A floating pool robot rolls along pool walls on a wheel at each corner. This part is the wheel's body; a soft elastomer tread is moulded round it afterwards.

- Turns freely on a fixed upright steel pin, 5 mm in diameter.
- Sits between two plates 22.5 mm apart at the pin, and must not tilt enough to rub on them.
- Carries a tread 46 mm inside, 52 mm outside and 15 mm wide, centred between the plates. The tread must not creep or peel off.
- Takes a 150 N knock at the rim when the robot meets a wall.
- Lives in splashing chlorinated or salt water and full sun, with no grease. Water and grit must run out.
- 80,000 a year.

The wheel needs a light body that runs unlubricated in chlorine and to which an elastomer bonds. Polypropylene does all three, and injection moulding lets the tread follow as a second shot. Plain polypropylene turns brittle in full sun, so the grade must be black and UV-stabilised.

The bore is 5.3 mm at its middle and opens slightly toward both ends. That leaves at least 0.3 mm of play on the pin, so water and grit can work down the bore. The hub's lower end stands on the lower plate, and if it were flat all round it would shut the bore and keep them in. So a groove runs straight across each end of the hub, 1.5 mm wide and 1 mm deep, and lets them out whichever way up the wheel is fitted. The hub is 21.4 mm long, which leaves about 1.1 mm between the plates and keeps the wheel upright.

A 2 mm web joins hub and rim, with six 1.5 mm ribs on each face to carry the knock. Six 7 mm holes between the ribs let water through. Web and ribs are thin enough to cool evenly, and the shape is the same on both sides of the parting.

Round the 46 mm rim runs a bead 2 mm wide and 0.8 mm high. The tread closes over it and cannot slide off sideways.

The part in FreeCAD (millimetres):

```python
"""Guide wheel."""

import FreeCAD as App
import Part
from FreeCAD import Vector
from math import radians, tan

RIB = 1.5
SEAM = 0.3
DRAFT = 1
SIDES = (-1, 1)
WHEEL_D, WHEEL_W, TREAD, WHEEL_PIN, WHEEL_PLAY = 52, 15, 3, 5, 0.3
BRACKET_H = 28
BRACKET_T = 3
AXIS = Vector(0, 0, 1)


def slope(angle):
    return tan(radians(angle))


def prism(points, start, end, draft=0):
    """The rectangle lofted from height start to end; it narrows by the draft."""
    x0, x1, y0, y1 = points
    inset = abs(end - start) * slope(draft)
    return Part.makeLoft([rect(x0, x1, y0, y1, start), rect(x0 + inset, x1 - inset, y0 + inset, y1 - inset, end)], True, True)


def rect(x0, x1, y0, y1, z):
    return Part.makePolygon([Vector(x0, y0, z), Vector(x1, y0, z), Vector(x1, y1, z), Vector(x0, y1, z), Vector(x0, y0, z)])


def section(points):
    """A half section (radius, height) to revolve."""
    return Part.Face(Part.makePolygon([Vector(r, 0, z) for r, z in [*points, points[0]]]))


bore, rim, hub, edge = (WHEEL_PIN + WHEEL_PLAY) / 2, WHEEL_D / 2 - TREAD, BRACKET_H / 2 - BRACKET_T - SEAM, WHEEL_W / 2
half = [(bore, 1.5), (bore + 0.1, hub - 0.4), (bore + 0.5, hub), (bore + 2.1, hub), (bore + 2.3, 1), (rim - 2.1, 1), (rim - 1.9, edge), (rim - 0.1, edge), (rim, 1), (rim + 0.8, 1)]
wheel = section(half + [(r, -z) for r, z in half[::-1]]).revolve(Vector(0, 0, 0), AXIS, 360)

ribs = [prism((bore + 1.5, rim - 1, -RIB / 2, RIB / 2), s * 0.5, s * (edge - 1), DRAFT) for s in SIDES]
wheel = wheel.multiFuse([rib.rotated(Vector(0, 0, 0), AXIS, 60 * i) for rib in ribs for i in range(6)]).removeSplitter()

hole = Part.makeCylinder(3.5, 4, Vector(14, 0, -2))
for i in range(6):
    wheel = wheel.cut(hole.rotated(Vector(0, 0, 0), AXIS, 30 + 60 * i))

# a groove across each end of the hub drains the bore onto the lower plate
for s in SIDES:
    wheel = wheel.cut(prism((-bore - 3, bore + 3, -0.75, 0.75), s * (hub - 1), s * (hub + 1), -DRAFT))

result = wheel.removeSplitter()
Part.show(result)
```
